Seven electrical units, 1.8 kg together, sit above a robot's front motors on this part. Datum: robot's middle, x negative toward the front, y across.

- It rests on two cross plates, 12 mm thick, centred at x = -137 and -307, between walls at y = ±146.
- At (-137, ±56) stand 8 mm shoulder screws with 4 mm under their heads. At (-307, ±56) are M6 threads.
- It slides in and out from the front, fully loaded. Nobody can reach its rear edge or underside.
- M4 screws from above at (-336, ±102), (-244, ±102), (-188, -129), (-188, -61), (-265, ±34), (-197, -45), (-197, 7), (-319, ±44), (-191, 24), (-191, 136).
- Motor leads rise at x = -222, up to 60 mm either side of centre. Two 10 mm battery leads rise near (-160, 80).
- 60 a year.

The load is light and the cross plates stand 170 mm apart, so a flat 3 mm sheet of 5052 is enough. Laser cutting makes the outline and the slots in one pass, and a changed unit only moves two holes.

The rear edge can't be reached, so it has two open slots, 8.5 mm wide. They slide under the shoulder screws' heads, where the sheet has 1 mm of play. Two M6 screws toward the front, through 6.6 mm holes, then hold the tray.

It is 217 × 288 mm, which leaves 2 mm to each wall.

Nuts underneath couldn't be held with a spanner, so the fourteen unit holes are drilled to 5.4 mm for clinch nuts, pressed in before assembly. The nuts stand 2 mm below the sheet, so the tray goes in held 3 mm above the cross plates. With about 20 mm to go it is lowered onto the front one, then pushed home under the heads.

A slot of 28 × 140 mm passes the motor leads with their slack, and one of 24 × 60 mm the battery leads. Their corners are rounded to 10 mm. Left square from the laser, the edges of both slots could chafe through the leads, so they are rounded by 1 mm, above and below. That is a second step after the laser, done before the nuts are pressed in.

CAD program (CadQuery, mm):

```python
"""Front tray."""

import math
import cadquery as cq

WHEEL_X = 222
PLATE_T = 12
CLEVIS = 85
CROSS_TOP = 168
CROSS_X = [-WHEEL_X - CLEVIS, -WHEEL_X + CLEVIS, WHEEL_X - CLEVIS, WHEEL_X + CLEVIS]
LIFT_BASE_Z = 204
LIFT_TOP = LIFT_BASE_Z + PLATE_T
TRAY_T, TRAY_X, TRAY_W, TRAY_SCREW_Y, TRAY_SLOT = 3, (127, 344), 288, 56, (28, 140)
TRAY_WAY_AT, TRAY_WAY = (-160, 80), (24, 60)  # for the battery's leads
TRAY_WAY_EDGE_R = 1  # on both faces, so that the leads don't chafe
TRAY_TOP = CROSS_TOP + TRAY_T
TRAY_STUD_D = 8
TRAY_STUDS, TRAY_SCREWS = [[(x, s * TRAY_SCREW_Y) for x in xs for s in (-1, 1)] for xs in (CROSS_X[1:3], CROSS_X[::3])]
SHELF_Z = 218
SHELF_TOP = SHELF_Z + TRAY_T
EAR_L = 12
UNIT_SIZE = {"Servo drive": (80, 72, 30), "Contactor": (56, 40, 50), "Precharge resistor": (40, 20, 16), "Shunt regulator": (76, 48, 36), "Distribution block": (100, 34, 22), "Converter": (44, 38, 55),
             "Ethernet switch": (44, 38, 55), "Rectifier": (140, 60, 48), "Inertial sensor": (36, 36, 14), "Safety controller": (158, 56, 22), "Computer": (170, 84, 44), "Backup supply": (66, 80, 44)}
UNIT_AT = {"Servo drive": [(-290, -102, TRAY_TOP, 0), (-290, 102, TRAY_TOP, 0), (290, -102, TRAY_TOP, 180), (290, 102, TRAY_TOP, 180), (290, 0, TRAY_TOP, 180)],
           "Contactor": [(-188, -95, TRAY_TOP, 90), (-265, 0, TRAY_TOP, 90)], "Precharge resistor": [(-197, -19, TRAY_TOP, 90)], "Shunt regulator": [(-319, 0, TRAY_TOP, 90)],
           "Distribution block": [(-191, 80, TRAY_TOP, 90)], "Converter": [(195, 108, TRAY_TOP, 90)], "Ethernet switch": [(195, -108, TRAY_TOP, 90)], "Rectifier": [(80, -112, LIFT_TOP, 0)],
           "Inertial sensor": [(40, -56, LIFT_TOP, 0)], "Safety controller": [(83, 112, LIFT_TOP, 0)], "Computer": [(0, -214, SHELF_TOP, 0)], "Backup supply": [(-55, 222, SHELF_TOP, 180)]}
CLEAR = {3: 3.4, 4: 4.5, 5: 5.5, 6: 6.6, 8: 9}
CLINCH = {4: (7.9, 5.4), 5: (8.7, 6.4)}  # body, shank


def polar(r, angle):
    return r * math.cos(math.radians(angle)), r * math.sin(math.radians(angle))


def unit_screws(*names):
    """The two screws of each of these electric units."""
    spans = [(x, y, z, polar(UNIT_SIZE[name][0] / 2 + EAR_L / 2, turn)) for name in names for x, y, z, turn in UNIT_AT[name]]
    return [(x + s * u, y + s * v, z) for x, y, z, (u, v) in spans for s in (-1, 1)]


def rounded_plate(length, width, r, at):
    plate = cq.Workplane("XY").box(length, width, TRAY_T, centered=(True, True, False))
    return plate.edges("|Z").fillet(r).translate((*at, 0))


side = -1
nuts = [p[:2] for p in unit_screws(*UNIT_AT) if p[2] == TRAY_TOP and p[0] * side > 0]

plate = (
    rounded_plate(TRAY_X[1] - TRAY_X[0], TRAY_W, 6, (side * sum(TRAY_X) / 2, 0))
    .cut(rounded_plate(*TRAY_SLOT, 10, (side * WHEEL_X, 0)))  # way for the motors' leads
    .cut(rounded_plate(*TRAY_WAY, 10, TRAY_WAY_AT))
)

# before the holes are drilled, the ways for the leads are the only closed openings
way_edges = [e for face in plate.faces("|Z").vals() for way in face.innerWires() for e in way.Edges()]
plate = plate.newObject(way_edges).fillet(TRAY_WAY_EDGE_R)

for x, y in [p for p in TRAY_STUDS if p[0] * side > 0]:
    reach = abs(x + side - side * TRAY_X[0])
    slot_d = TRAY_STUD_D + 0.5
    plate = plate.cut(cq.Workplane("XY").center(side * TRAY_X[0], y).slot2D(2 * reach + slot_d, slot_d).extrude(TRAY_T))

result = (
    plate.faces(">Z").workplane(origin=(0, 0, TRAY_T))
    .pushPoints([p for p in TRAY_SCREWS if p[0] * side > 0]).hole(CLEAR[6])
    .faces(">Z").workplane(origin=(0, 0, TRAY_T))
    .pushPoints(nuts).hole(CLINCH[4][1])
)
```
